- Takes drive from a mitre gear to the wave generator of a robot's last reducer, at up to 5500 rpm and 4 N m, reversing.
- Datum: the reducer's mounting face. Plus is towards the tool.
- Mitre gear: bore 12 with a 4 mm keyway, from −76 to −51; a shim of 0.5 to 1.5 mm lies between it and the first bearing. It pushes the shaft towards plus.
- Bearings 15 × 32 × 9: the first from −50 to −41, free to slide in its housing; the second from −6 to +3, its outer ring held both ways.
- Wave generator: bore 12 with a 4 mm keyway, from +8 to +22. It must be held axially from the tool side.
- Narrowest passage: Ø26, just behind the second bearing.
- Greased. Quantity: 800 a year.

From end to end the neighbours give Ø12, 15, 15 and 12. What's left to decide is how everything is held lengthwise.

A Ø19 collar fills the space between the bearings and shoulders both inner rings. The gear's thrust goes through it into the second bearing, which is the fixed one. A circlip groove on the other side of that bearing stops the shaft from moving back.

The step to the gear's seat lies 0.5 mm inside the first bearing, so the ring stands proud and the shim clamps it. At the other end the generator bears on the step at +8. The shaft stops 1 mm short of both gear and generator, so an M5 and an M4 end screw can draw them tight.

Each Ø12 seat has a keyway 2.5 mm deep. The weakest section has a keyway and a threaded hole together. Even taken as a Ø7 tube with a Ø4 bore it sees about 66 MPa in shear, which plain C45 bears unhardened. It is turned from bar, with its seats ground.

The part in build123d (millimetres):

```python
"""J6 input shaft."""

from typing import NamedTuple
from build123d import *

X, Y, Z = Vector(1, 0, 0), Vector(0, 1, 0), Vector(0, 0, 1)
LEAD = 0.8  # lead-in of seats
FIT = 0.03  # comes off a spigot or shaft that slides into its seat
PITCH = {3: 0.5, 4: 0.7, 5: 0.8, 6: 1, 8: 1.25, 10: 1.5, 12: 1.75}


def facing(way, x=0, y=0, z=0):
    """The plane through x, y, z that looks along way."""
    return Plane((x, y, z), x_dir=Y if abs(way.X) > 0.9 else X, z_dir=way)


def at(plane, point, z=0):
    return Plane(plane.location * Pos(*point, z))


class Seat(NamedTuple):
    """A machined round face or bore, from top down to floor in its plane; cored: the hole that is there before."""
    name: str
    plane: Plane
    d: float
    top: float
    floor: float
    cored: float = 0
    fit: bool = False


class Pocket(NamedTuple):
    """A milled rectangle with round corners, from top down to floor in its plane."""
    name: str
    plane: Plane
    x: tuple
    y: tuple
    r: float
    top: float
    floor: float


class Holes(NamedTuple):
    """kind: drill, ream, sink (flat bottom), cone (ends in the drill's point) or tap (d and depth are the thread's); deep: of a tap's core hole, or of a drill's point."""
    name: str
    plane: Plane
    points: list
    kind: str
    d: float
    depth: float
    deep: float = 0
    pitch: float = 0

    @property
    def lead(self):
        return self.pitch or PITCH[self.d]

    @property
    def core(self):
        return round(self.d - self.lead + 0.001, 1)

    @property
    def core_depth(self):
        return self.deep or self.depth + 2.5 * self.lead


SMALL_KEY = (4, 4, 10, 2.5)
WAVE_RECESS, WAVE_GENERATOR = (67, 3), (58, 8, 22)
WAVE_BORE = 12
BEARING_6002 = (15, 32, 9)
SEAL_CROSS = (19, 27, 6)
MITRE_BORE = 12
MITRE_FRONT, MITRE_BACK = 12, 38  # from the apex: the gear's front, and its shaft's bearing
J6_FACE = -88
J6_BEARING_AT = MITRE_BACK + BEARING_6002[2]
COLLAR_D = SEAL_CROSS[0]


def turned(profile, plane=Plane.XY, rounds=()):
    """A profile of (r, z), turned about the plane's z; rounds: (corner's number, radius)."""
    with BuildPart() as piece:
        with BuildSketch(Plane(plane.origin, plane.x_dir, -plane.y_dir)) as section:
            Polygon(*profile, align=None)
            for corner, radius in rounds:
                fillet(section.vertices().sort_by_distance(profile[corner])[0], radius)
        revolve(axis=Axis(plane.origin, plane.z_dir))
    return piece.part


def bar(plane, size, start, end, r=0, taper=0):
    """A rectangle about the plane's origin, extruded from start to end; taper narrows it on the way."""
    with BuildPart() as piece:
        with BuildSketch(plane.offset(start)):
            RectangleRounded(*size, r) if r else Rectangle(*size)
        extrude(amount=end - start, taper=taper)
    return piece.part


def machine(*features):
    """Takes seats, pockets and holes out of the piece that is being built."""
    for f in features:
        if isinstance(f, Seat):
            r = f.d / 2
            mouth = [(r, f.top - LEAD), (r + LEAD, f.top)] if f.fit else [(r, f.top)]
            add(turned([(0, f.floor), (r, f.floor), *mouth, (0, f.top)], f.plane), mode=Mode.SUBTRACT)
        elif isinstance(f, Pocket):
            add(bar(at(f.plane, (sum(f.x) / 2, sum(f.y) / 2)), (f.x[1] - f.x[0] + 0.002, f.y[1] - f.y[0] + 0.002), f.floor, f.top, f.r), mode=Mode.SUBTRACT)
        else:
            core = [(f.core / 2, -f.depth), (f.core / 2, -f.core_depth), (0, -f.core_depth)] if f.kind == "tap" else [(0, -(f.deep or f.depth + 0.3 * f.d * (f.kind == "cone")))]
            hole = turned([(0, 0), (f.d / 2, 0), (f.d / 2, -f.depth), *core])
            add([hole.moved(at(f.plane, p).location) for p in f.points], mode=Mode.SUBTRACT)


def cut_groove(d, start, end):
    add(turned([(d / 2, start), (d / 2 + 4, start), (d / 2 + 4, end), (d / 2, end)]), mode=Mode.SUBTRACT)


def stepped(steps, edge=0.5):
    """The outline (r, z) of a row of (diameter, from, to), z rising, with its two ends chamfered."""
    line = [(d / 2, z) for d, start, end in steps for z in (start, end)]
    (r0, z0), (r1, z1) = line[0], line[-1]
    return [(r0 - edge, z0), (r0, z0 + edge), *line[1:-1], (r1, z1 - edge), (r1 - edge, z1)]


def tube(outside, inside=None):
    """Closes an outline with a bore's, or along the axis."""
    return [*outside, *(inside or [(0, outside[0][1]), (0, outside[-1][1])])[::-1]]


BEARING_BACK = WAVE_RECESS[1] - BEARING_6002[2]


class Shaft(NamedTuple):
    outline: list
    keys: list  # the key, its shaft's diameter, z of its middle
    threads: list  # in its ends
    groove: tuple = ()  # for a circlip: diameter, from, to


def end_thread(z, way, m):
    return Holes("end screw", facing(way * Z, z=z), [(0, 0)], "tap", m, 2.4 * m)


MITRE_SEAT = MITRE_BORE - FIT
GENERATOR_SEAT = WAVE_BORE - FIT
MITRE_END, GENERATOR_END = MITRE_FRONT + 1, WAVE_GENERATOR[2] - 1
MITRE_STEP = MITRE_BACK + 0.5
GENERATOR_KEY = (SMALL_KEY, WAVE_BORE, 14.5)
GENERATOR_THREAD = end_thread(GENERATOR_END, 1, 4)._replace(depth=11)
J6_SHAFT = Shaft(stepped([(MITRE_SEAT, J6_FACE + MITRE_END, J6_FACE + MITRE_STEP), (BEARING_6002[0], J6_FACE + MITRE_STEP, J6_FACE + J6_BEARING_AT), (COLLAR_D, J6_FACE + J6_BEARING_AT, BEARING_BACK),
                          (BEARING_6002[0], BEARING_BACK, WAVE_GENERATOR[1]), (GENERATOR_SEAT, WAVE_GENERATOR[1], GENERATOR_END)]),
                 [(SMALL_KEY, MITRE_BORE, J6_FACE + 30), GENERATOR_KEY], [end_thread(J6_FACE + MITRE_END, -1, 5), GENERATOR_THREAD], (14.3, WAVE_RECESS[1], WAVE_RECESS[1] + 1.1))


def key_place(key, d, z):
    """Where a key lies on a shaft along z: on the floor of its keyway, toward +x."""
    return Plane((d / 2 - key[3], 0, z), Z, X)


def key_solid(key, place=Plane.XY, high=None):
    with BuildPart() as piece:
        with BuildSketch(place):
            SlotOverall(key[2], key[0])
        extrude(amount=high or key[1])
    return piece.part


shaft = J6_SHAFT

with BuildPart() as piece:
    add(turned(tube(shaft.outline)))
    add([key_solid(key, key_place(key, d, z), key[3] + 0.2) for key, d, z in shaft.keys], mode=Mode.SUBTRACT)
    if shaft.groove:
        cut_groove(*shaft.groove)
    machine(*shaft.threads)

result = piece.part
```
